Close the rear of a gear room in a robot's elbow and carry the gearbox that drives it. Datum: the hollow shaft's axis on the elbow's rear face, y up and z into the elbow; angles from +x toward +y.

- Openings to cover: 106 mm on the axis, 44 mm round the pinion axis at (46.7, −46.7).
- Room: the elbow's neck stands below the cover, and is milled clear to 69.9 mm round the shaft's axis and 42.5 mm round the pinion axis.
- M5 threads: on a 119 mm circle at 20°, 77°, 135°, 193°, 250°; on a 71 mm circle round the pinion axis at 10° and −80°.
- 5 mm dowels, 8 mm proud: at 106° on the first circle, −35° on the second.
- A 60 mm shaft passes through and turns; its seal is 80 × 8.
- Gearbox: 60 mm face, 10 to 15 mm behind the elbow; 40 mm spigot, four M5 threads on 52 at 0° and 90°.

Tooth force peaks at 2.1 kN. The shaft spacing must hold when the cover is refitted. Grease inside, dust outside. 300 a year.

This is a cover that also sets a gear centre distance, so accuracy matters more than shape. I mill it from 12 mm 6061-T6 plate: both bores and both dowel holes are cut in one clamping, and no pattern is needed. It is anodised black.

The outline is two discs, 66 and 41 mm in radius, joined by a hollow curve on one side and a straight edge on the other. That leaves nearly 4 mm of land on each side of the screws round the shaft.

From the inside, an 80 mm bore 9 mm deep takes the seal, with a 62 mm hole behind it for the turning shaft. The 40 mm bore for the gearbox spigot goes right through. The gearbox screws enter from the inside in 6 mm counterbores, so their 5 mm heads lie below the joint face and clear the elbow round its 44 mm opening. The two dowels sit far apart, one beside each axis. Their holes are 5.02 mm and blind, so grease cannot leak through.

CAD program (FreeCAD, mm):

```python
"""J4 gear cover. J4 is the hollow shaft's axis; z runs along it into the elbow. The joint face, the brief's datum, lies at z = 83, and the outer face at z = 71."""

import math
import FreeCAD as App
import Part
from FreeCAD import Vector

Z = Vector(0, 0, 1)
LEAD = 0.5  # lead-in chamfer
CLEARANCE = {2.5: 2.9, 3: 3.4, 4: 4.5, 5: 5.5, 6: 6.6, 8: 9, 12: 14}
COUNTERBORE = {3: 6.5, 4: 8, 5: 10, 6: 11, 8: 15}
POINT = math.tan(math.radians(20))  # of a 140 degree drill


def circle(pcd, angles, z=0):
    """Points on a bolt circle; angles is a list of degrees, or (count, first angle)."""
    if isinstance(angles, tuple):
        angles = [angles[1] + 360 * k / angles[0] for k in range(angles[0])]
    return [Vector(pcd / 2 * math.cos(math.radians(a)), pcd / 2 * math.sin(math.radians(a)), z) for a in angles]


def wrap(circles, z):
    """The outline that runs anticlockwise round the circles (u, v, radius) like a belt, at height z."""
    circles = [(Vector(u, v, z), r) for u, v, r in circles]
    normals = []
    for (a, ra), (b, rb) in zip(circles, circles[1:] + circles[:1]):
        normals.append(math.atan2((b - a).y, (b - a).x) - math.acos((ra - rb) / (b - a).Length))

    def on(k, angle):
        return circles[k][0] + Vector(math.cos(angle), math.sin(angle), 0) * circles[k][1]

    edges = []
    for k, (_, r) in enumerate(circles):
        start, end = normals[k - 1], normals[k]
        sweep = (end - start) % math.tau if r > 0 else -((start - end) % math.tau)
        edges.append(Part.Arc(on(k, start), on(k, start + sweep / 2), on(k, end)).toShape())
        edges.append(Part.LineSegment(on(k, end), on((k + 1) % len(circles), end)).toShape())
    return Part.Wire(edges)


def bore(at, d, depth):
    """A plain bore from its mouth down."""
    return Part.makeCylinder(d / 2, depth, at, -Z)


def reamed(at, d, depth):
    """A blind reamed hole from its mouth down, with its deeper pilot and drill point."""
    pilot, drilled = round(d - 0.2, 1), depth + 1
    tip = pilot / 2 * POINT
    return [
        bore(at, d, depth),
        bore(at, pilot, drilled),
        Part.makeCone(pilot / 2, 0, tip, at - Z * drilled, -Z),
    ]


HEAD_BACK = 83
J4_MODULE = 1.5
J4_TEETH = 64
J4_PINION_TEETH = 24
J4_CENTRES = J4_MODULE * (J4_TEETH + J4_PINION_TEETH) / 2
J4_COVER_T = 12
PINION_ON = circle(2 * J4_CENTRES, [-45])[0]  # the pinion's axis, across J4
J4_COVER_X = HEAD_BACK - J4_COVER_T
J4_COVER = [(0, 0, 66), (5, -77, -10), (PINION_ON.x, PINION_ON.y, 41)]
J4_COVER_DOWELS = circle(119, [106], HEAD_BACK) + [PINION_ON + p for p in circle(71, [-35], HEAD_BACK)]
J4_COVER_SCREWS = circle(119, [20, 77, 135, 193, 250], HEAD_BACK) + [PINION_ON + p for p in circle(71, [10, -80], HEAD_BACK)]
GEARBOX_SPIGOT = 40
GEARBOX_SCREWS = [PINION_ON + p for p in circle(52, (4, 0), HEAD_BACK)]

J4_COVER_BORES = [
    bore(Z * HEAD_BACK, 80, 9),
    Part.makeCone(80 / 2 + LEAD, 80 / 2, LEAD, Z * HEAD_BACK, -Z),
    bore(Z * HEAD_BACK, 62, J4_COVER_T),
    bore(PINION_ON + Z * HEAD_BACK, GEARBOX_SPIGOT, J4_COVER_T),
]

J4_COVER_HOLES = [bore(p, CLEARANCE[5], J4_COVER_T) for p in J4_COVER_SCREWS]
for p in J4_COVER_DOWELS:
    J4_COVER_HOLES += reamed(p, 5 + 0.02, 16 / 2 + 0.5)
for p in GEARBOX_SCREWS:
    J4_COVER_HOLES += [bore(p, CLEARANCE[5], J4_COVER_T), bore(p, COUNTERBORE[5], 6)]

cover = Part.Face(wrap(J4_COVER, J4_COVER_X)).extrude(Z * J4_COVER_T)
cover = cover.cut(J4_COVER_BORES + J4_COVER_HOLES).removeSplitter()

result = cover
Part.show(result)
```
